The payload rails of our quadcopter are carbon fibre tubes, 10 mm outside and 8 mm inside, cut to length. The cut ends are sharp, shed splinters and let in wet grass and dirt. They need closing.

The part goes on by hand at the end of assembly and must come off again without damage, because the rails are drawn out lengthwise to service what hangs on them. It shouldn't shake loose from motor vibration. It carries no other load than a knock when the nose meets something. Bores vary a little from lot to lot. 12,000 a year.

Only friction in the bore holds this part, and the bore varies, so the material has to give: a moulded TPE plug.

The shank is 7 mm long and 8.1 mm across, 0.1 mm over the bore. Round it run two rings that stand 0.25 mm higher and take up the differences between lots. A hollow core, 5 mm at the open end, lets the shank yield inward as it is pushed home, and a 0.6 mm chamfer starts it.

The head is 11.5 mm across and 3 mm thick, so it covers the cut edge with 0.75 mm to spare all round, which also gives a fingernail a hold. Its edge is rounded 1 mm against knocks.

The mould parts under the head. The rings are low and rounded enough to strip out of the mould without slides.

The part in build123d (millimetres):

```python
"""Rail cap."""

import math
from build123d import *

RAIL_BORE = 8
CAP_D, CAP_H = 11.5, 3
CAP_SHANK_L, CAP_BORE, CAP_FLOOR, CAP_GRIP = 7, 5, 2, 0.1  # hollow shank, tight in the rail
CAP_BEAD, CAP_BEAD_R, CAP_BEAD_Z = 0.25, 0.8, (-2.5, -5)  # two rings round the shank
DRAFT = 1


def nearest(sketch, points):
    return [sketch.vertices().sort_by_distance((x, y, 0))[0] for x, y in points]


with BuildPart() as cap:
    with BuildSketch(Plane.XZ) as section:
        shank = (RAIL_BORE + CAP_GRIP) / 2
        core = CAP_BORE / 2 - CAP_SHANK_L * math.tan(math.radians(2 * DRAFT))
        Polygon((0, CAP_H), (0, CAP_H - CAP_FLOOR), (core, CAP_H - CAP_FLOOR), (CAP_BORE / 2, -CAP_SHANK_L), (shank, -CAP_SHANK_L), (shank, 0), (CAP_D / 2, 0), (CAP_D / 2 - 0.1, CAP_H), align=None)
        fillet(nearest(section, [(CAP_D / 2, CAP_H)]), 1)
        chamfer(nearest(section, [(shank, -CAP_SHANK_L)]), 0.6)
        with Locations(*((shank + CAP_BEAD - CAP_BEAD_R, z) for z in CAP_BEAD_Z)):
            Circle(CAP_BEAD_R)
    revolve(axis=Axis.Z)

result = cap.part
```
